The saddle joins the work table of a dispensing robot to its guide blocks, past a fixed cover that it mustn't touch; heights count from the rail seats, widths from the centre line and lengths from the saddle's middle. Four guide blocks, 27 mm wide with tops at height 13, stand at widths ±27 and lengths ±28.65, each with M3 threads 15 mm along by 20 mm across, and a belt clamp whose top is at 14.2 hangs on two M3 screws at lengths -41 and -11, width 3. The rail at width +27 is the master, set against a shoulder. The home sensor's flag, 1 mm thick, sits on the end face at length -47, on two M3 screws at height 16, widths -38.5 and -44.5. The cover's underside is at 22 and its inner sides at ±50, the only way out is a slot from height 5.5 to 12 through walls that end at ±57.5, and the table, 164 mm wide and 152 mm long, lies at height 27 and brings 110 N anywhere on its surface; 300 a year are needed.

The path from blocks to table goes down, out through the slot and up again, and the seats have to agree closely. I mill it in one piece from 6061, 94 mm long.

The centre plate is 6 mm thick over the blocks and relieved to 14.2 mm height for the belt clamp. On each side a 4.8 mm neck passes the slot with 1 mm free below and 0.7 mm above. With the load at the table's edge, one wing takes about 125 N. At 15.5 mm lever that is 1,940 N mm on 361 mm³, or 5.4 MPa. That holds for the middle of the edge. At a corner the load is 76 mm from the middle, and the neck's end sees up to 1 + 6 × 76 / 94 = 5.9 times as much, about 31 MPa. 6061-T6 yields at about 240 MPa, so the neck holds there too.

The wings are 12 mm wide, enough for three M4 threads each, and stand 1 mm outside the walls. A dowel in each wing locates the table. One lip bears on the outer sides of two guide blocks and sets the direction. The opposite lip has 1 mm play, so the second rail isn't forced.

The model, in CadQuery:

```python
"""Y saddle. Its necks pass under the cover's skirts; its wings carry the table above the cover.

x starts at the saddle's end, so its middle is at x = 47; y is the width from the centre line, and z the height from the rail seats.
"""

import cadquery as cq

SIDES = (-1, 1)
PITCH = {3: 0.5, 4: 0.7, 5: 0.8, 6: 1, 12: 1.75}
CORE = {3: 2.5, 4: 3.3, 5: 4.2, 6: 5, 12: 10.2}
CLEARANCE = {3: 3.4, 4: 4.5, 5: 5.5, 6: 6.6}
COUNTERBORE = {3: 6, 4: 7.5, 5: 9.5}
DOWELS, DOWEL_FIT = {4: 12, 5: 16}, 0.02  # ISO 2338, diameter and length; reamed this much under where a pin is pressed in, and over where it slides
RAIL_V = 27
BLOCK_L = 34.7
BLOCK_TOP = 13
LIP_VS = (-RAIL_V - 14.5, RAIL_V + 13.5)  # a saddle's lips; the second bears on the master rail's blocks
CLAMP_L = 42
SENSOR_V = -33
FLAG_HOLES = (5.5, 11.5)
SADDLE_TOP, SADDLE_RELIEF = 19, 14.2
CLAMP_SCREW_V = 3
Y_SADDLE_L, WING_V, WING_W, WING_TOP = 94, 64.5, 12, 27
TABLE_SCREW_PITCH = 40

STAGE_FLAG = (0, SENSOR_V, (BLOCK_TOP + SADDLE_TOP) / 2)


def grid(xs, ys):
    return [(x, y) for x in xs for y in ys]


def both(v, centre=0):
    return centre - v, centre + v


def block_centres(length):
    return both((length - BLOCK_L) / 2 - 1, length / 2)


def block_holes(length):
    return grid([u for c in block_centres(length) for u in both(7.5, c)], [v for s in SIDES for v in both(10, s * RAIL_V)])


FLAG_SEATS = [(0, -v) for v in FLAG_HOLES]
BELT_BLOCK_SEATS = grid(both(15, CLAMP_L / 2), [CLAMP_SCREW_V])
TABLE_SEATS = grid([Y_SADDLE_L / 2 + k * TABLE_SCREW_PITCH for k in (-1, 0, 1)], both(WING_V))
TABLE_DOWELS = [(Y_SADDLE_L / 2 + 30 * s, s * WING_V) for s in SIDES]


def tapped(body, plane, seats, size, depth):
    """Blind threads, drilled three pitches deeper."""
    return body.copyWorkplane(plane).pushPoints(seats).cboreHole(CORE[size], size, depth, depth + 3 * PITCH[size])


def saddle_holes(body, length):
    top = cq.Workplane("XY", origin=(0, 0, SADDLE_TOP))
    body = body.copyWorkplane(top).pushPoints(block_holes(length)).cboreHole(CLEARANCE[3], COUNTERBORE[3], SADDLE_TOP - BLOCK_TOP - 2.8)
    # Holes for ISO 10642 heads.
    body = body.copyWorkplane(top).pushPoints(BELT_BLOCK_SEATS).cskHole(CLEARANCE[3], 2 * (1.125 * 3 + 0.025), 90)
    return tapped(body, cq.Workplane("ZY", origin=STAGE_FLAG), FLAG_SEATS, 3, 5)


def saddle_section(side):
    """side gives the corners of one half, from its lip outward."""
    left, right = ([(13.5, SADDLE_RELIEF), (13.5, BLOCK_TOP), (abs(lip), BLOCK_TOP), *side(abs(lip))] for lip in LIP_VS)
    return cq.Workplane("YZ").polyline([*right, *[(-v, z) for v, z in reversed(left)]]).close()


inner, outer = both(WING_W / 2, WING_V)
section = saddle_section(lambda lip: [(lip, 6.5), (inner, 6.5), (inner, 2), (outer - 1.5, 2), (outer, 3.5), (outer, WING_TOP), (inner, WING_TOP), (inner, 11.3), (49, 11.3), (49, SADDLE_TOP)])
wing_top = cq.Workplane("XY", origin=(0, 0, WING_TOP))

saddle = section.extrude(Y_SADDLE_L)
saddle = saddle_holes(saddle, Y_SADDLE_L)
saddle = tapped(saddle, wing_top, TABLE_SEATS, 4, 10)
saddle = saddle.copyWorkplane(wing_top).pushPoints(TABLE_DOWELS).hole(4 - DOWEL_FIT, DOWELS[4] / 2 + 1.5)

result = saddle
```
